Tensioned wire cloth on a stone screen rests on upright steel bars, 9.53 mm thick, and would saw into them at 16 cycles a second. Each bar needs a soft, replaceable cap along its top edge, which is straight and clear for 4594 mm. Once tightened, the cloth lies 6 mm above the steel. The shaken weight of cloth and stone presses with up to 2.6 N on each millimetre of bar. The cap must stay put without screws or glue while the bars shake at 4.2 g, and must stand rain, sun and frost. Twelve bars a machine make 480 caps a year.

One constant section suits the whole bar, so I use an extruded channel, cut to 4566 mm; the last 28 mm of the bar stays bare. EPDM stands weather and ozone.

The slot is 8 mm wide, 1.53 mm less than the bar, so the skirts grip it. They reach 16 mm down each side and are 6 mm thick, which keeps the cap upright when the cloth drags across it. An extruded slot of this width commonly strays by 0.7 mm either way. Drawn only 0.3 mm narrower than the bar, it might come out 0.4 mm wider than the bar, and grip nothing until the cloth holds the cap down. Drawn at 8 mm, it comes out at 8.7 mm at most, and still grips by 0.83 mm.

The crown is a half round of 10 mm radius, so that the wires bend over a curve and meet no corner. Untouched, it stands 7 mm above the steel. The tightened cloth comes down to 6 mm and squeezes it by 1 mm, which keeps wire and rubber in contact as the deck shakes. A worn cap pulls off by hand once the cloth is out.

The model, in CadQuery:

```python
"""Bar capping. Extruded rubber channel, before the panel squeezes it; the bar's top edge is z = 0."""

import cadquery as cq

BOX_W = 60
BOX_H = 120
LEDGE_Z = -52
MESH_FROM = 210
LIP_T = 7.94
LIP_UNDER = LEDGE_Z - LIP_T
LIP_BEAM = (4811, LIP_UNDER - BOX_H / 2)
BAR_T = 9.53
CAP_W, CAP_RISE, CAP_SKIRT, CAP_GRIP, CAP_SQUEEZE = 20, 6, 16, 1.53, 1  # rubber capping; the grip exceeds the slot's tolerance of 0.7

middle = CAP_RISE + CAP_SQUEEZE - CAP_W / 2
slot = BAR_T - CAP_GRIP

result = (
    cq.Workplane("YZ")
    .moveTo(-CAP_W / 2, -CAP_SKIRT)
    .lineTo(-CAP_W / 2, middle)
    .threePointArc((0, middle + CAP_W / 2), (CAP_W / 2, middle))
    .lineTo(CAP_W / 2, -CAP_SKIRT)
    .lineTo(slot / 2, -CAP_SKIRT)
    .lineTo(slot / 2, 0)
    .lineTo(-slot / 2, 0)
    .lineTo(-slot / 2, -CAP_SKIRT)
    .close()
    .extrude(LIP_BEAM[0] - BOX_W / 2 - MESH_FROM - 5)
)
```
